We need a cuff that sits on the back of a finger's first phalanx and passes a machine's push and pull to it. Make 400 a year.

Everything is measured from the 2 mm cross pin on which it hangs.
- Above: a driver foot 8 mm wide, whose underside is 2.5 mm below the pin's centre. The cuff tilts up to 10° against it. On both sides of the driver, housing plates come down to 3 mm above the pin's centre.
- Below: the finger's axis, 17.7 mm down. Fingers are normally 18 mm thick, at most 22 mm. A force film and soft pad, 2.3 mm together, lie between cuff and finger.
- Round the finger: a hook-and-loop strap, 13 mm wide and 0.8 mm thick, which pulls the finger open.

The pin's clips sit outside the cuff, 14.2 mm apart. The cuff presses with up to 20 N, and the strap can pull with 100 N on a stiff hand. It touches skin and is washed often.

This is a small saddle with lugs and strap slots, which powder printing in PA12 gives in one piece. The nylon is light, tough and washable.

The top face lies 5 mm below the pin, so 2.5 mm under the driver. At 10° the end of the 21 mm saddle rises about 1.9 mm and stays clear. Two lugs, 8.4 mm apart and 14 mm over all, leave 0.2 mm each side of the driver. Their holes are 2.2 mm, with 1.5 mm of wall round them, so their tops pass 0.4 mm under the housing plates.

The saddle is 23 mm wide with 1.3 mm flanges. With the strap inside, 18.8 mm remains between them, and a 22 mm finger fits because the flanges reach only 5.3 mm down its sides.

Each flange has a slot, 14.4 x 1.4 mm, and the strap goes round the bar below it. That bar is 3.1 mm high. Half of 100 N on it, held at both ends, gives about 29 MPa, where sintered PA12 breaks at about 45.

The top is loaded harder. Each flange pulls with 50 N, 5.25 mm outside the middle of its lug, and these 263 N mm bend the 1.4 mm top between the lugs. Two 1.5 mm vents there leave 19.5 mm of its 21 mm length, so it reaches about 41 MPa. That leaves too little in hand for a pull that comes again and again. The top must become 1 mm thicker between the lugs, on its upper side, over the middle 10 mm of its length. These 10 x 2.4 mm alone then carry the moment with about 27 MPa, and at 10° they stay almost 0.6 mm under the driver. Pull the first cuff by its strap with 100 N before the rest are printed.

The part in CadQuery (millimetres):

```python
"""Finger cuff.

The origin is the middle of the saddle's top face, 5 mm below the pin's centre. y points up to the pin, z along the pin, and -x to the fingertip.
The same program draws two sister cuffs, "Front" and "Thumb"; kind picks the one made here.
"""

import math
import cadquery as cq

CUFF_L, CUFF_H, CUFF_TOP_T, CUFF_WALL, CUFF_SHOULDER, CUFF_CORNER = 21, 9, 1.4, 1.3, 3, 2.5
CUFF_W = {"Finger": 23, "Front": 22, "Thumb": 26}  # for digits up to 22, 20 and 27 thick
CUFF_PIN_AT = 5
CUFF_PIN_L = 14
CUFF_PIN_HOLE = 2.2
CUFF_RUN = 10  # of the pin, in the "Front" cuff only, which has slots for it
CUFF_LUG_R, CUFF_LUG_GAP, CUFF_LUG_FOOT = 2.6, 8.4, 5
VENT_D, VENT_IN, VENT_PITCH = 1.5, 2.5, 5
LIP_W, LIP_OUT = 1, 0.5  # round the strap slots
BILL_L, BILL_W = 7, (16, 11)  # the thumb cuff's top runs on over the thumb
STRAP_W = 13
STRAP_SLOT = 1.4
STRAP_AT = 5.2


def polar(radius, angle):
    return cq.Vector(radius * math.cos(math.radians(angle)), radius * math.sin(math.radians(angle)))


def bearing_of(vector):
    return math.degrees(math.atan2(vector.y, vector.x))


def touch(point, centre, radius, side):
    """Where a line from the point touches the circle."""
    away = point - centre
    return centre + polar(radius, bearing_of(away) + side * math.degrees(math.acos(radius / away.Length)))


kind = "Finger"

half, run, bill = CUFF_W[kind] / 2, CUFF_RUN / 2 * (kind == "Front"), BILL_L * (kind == "Thumb")
inner, pin_at, foot = half - CUFF_WALL, cq.Vector(run, CUFF_PIN_AT), cq.Vector(run + CUFF_LUG_FOOT, 0)
side = [(half - CUFF_SHOULDER, 0), (half, -CUFF_SHOULDER), (half, -CUFF_H), (inner, -CUFF_H), (inner, -3 * CUFF_TOP_T), (inner - 2 * CUFF_TOP_T, -CUFF_TOP_T)]
flank = touch(foot, pin_at, CUFF_LUG_R, 1)

lug = cq.Workplane("XY").moveTo(-foot.x, 0).lineTo(foot.x, 0).lineTo(flank.x, flank.y)
if run:
    lug = lug.tangentArcPoint((run, CUFF_PIN_AT + CUFF_LUG_R), relative=False).hLineTo(-run)
lug = lug.tangentArcPoint((-flank.x, flank.y), relative=False).close().moveTo(0, CUFF_PIN_AT)
if run:
    lug = lug.slot2D(2 * run + CUFF_PIN_HOLE, CUFF_PIN_HOLE)
else:
    lug = lug.circle(CUFF_PIN_HOLE / 2)
lug = lug.extrude((CUFF_PIN_L - CUFF_LUG_GAP) / 2)

lip = (
    cq.Workplane("XY")
    .box(STRAP_W + STRAP_SLOT + 2 * LIP_W, STRAP_SLOT + LIP_W, LIP_OUT, centered=(True, False, False))
    .edges("|Z")
    .fillet(LIP_OUT)
    .cut(cq.Workplane("XY").box(STRAP_W + STRAP_SLOT, STRAP_SLOT / 2, LIP_OUT, centered=(True, False, False)))
)

saddle = (
    cq.Workplane("ZY")
    .polyline(side + [(-z, y) for z, y in side[::-1]])
    .close()
    .extrude(CUFF_L / 2, both=True)
    .faces("<X")
    .edges("<Y")
    .chamfer(CUFF_CORNER)
)
for z in (CUFF_LUG_GAP / 2, -CUFF_PIN_L / 2):
    saddle = saddle.union(lug.translate((0, 0, z)))
for z in (half, -half - LIP_OUT):
    saddle = saddle.union(lip.translate((0, -STRAP_AT - STRAP_SLOT / 2, z)))
saddle = saddle.cut(
    cq.Workplane("XY")
    .center(0, -STRAP_AT)
    .slot2D(STRAP_W + STRAP_SLOT, STRAP_SLOT)
    .extrude(2 * half, both=True)
)
if bill:
    edge = [(-CUFF_L / 2, BILL_W[0] / 2), (-CUFF_L / 2 - bill, BILL_W[1] / 2)]
    saddle = saddle.union(
        cq.Workplane("XZ")
        .polyline(edge + [(x, -z) for x, z in edge[::-1]])
        .close()
        .extrude(CUFF_TOP_T)
        .faces("<X")
        .edges("|Y")
        .fillet(CUFF_CORNER)
    )
vent_x = VENT_IN - CUFF_L / 2 - bill
saddle = saddle.cut(
    cq.Workplane("XZ")
    .pushPoints([(vent_x, -VENT_PITCH / 2), (vent_x, VENT_PITCH / 2)])
    .circle(VENT_D / 2)
    .extrude(CUFF_TOP_T)
)

result = saddle
```
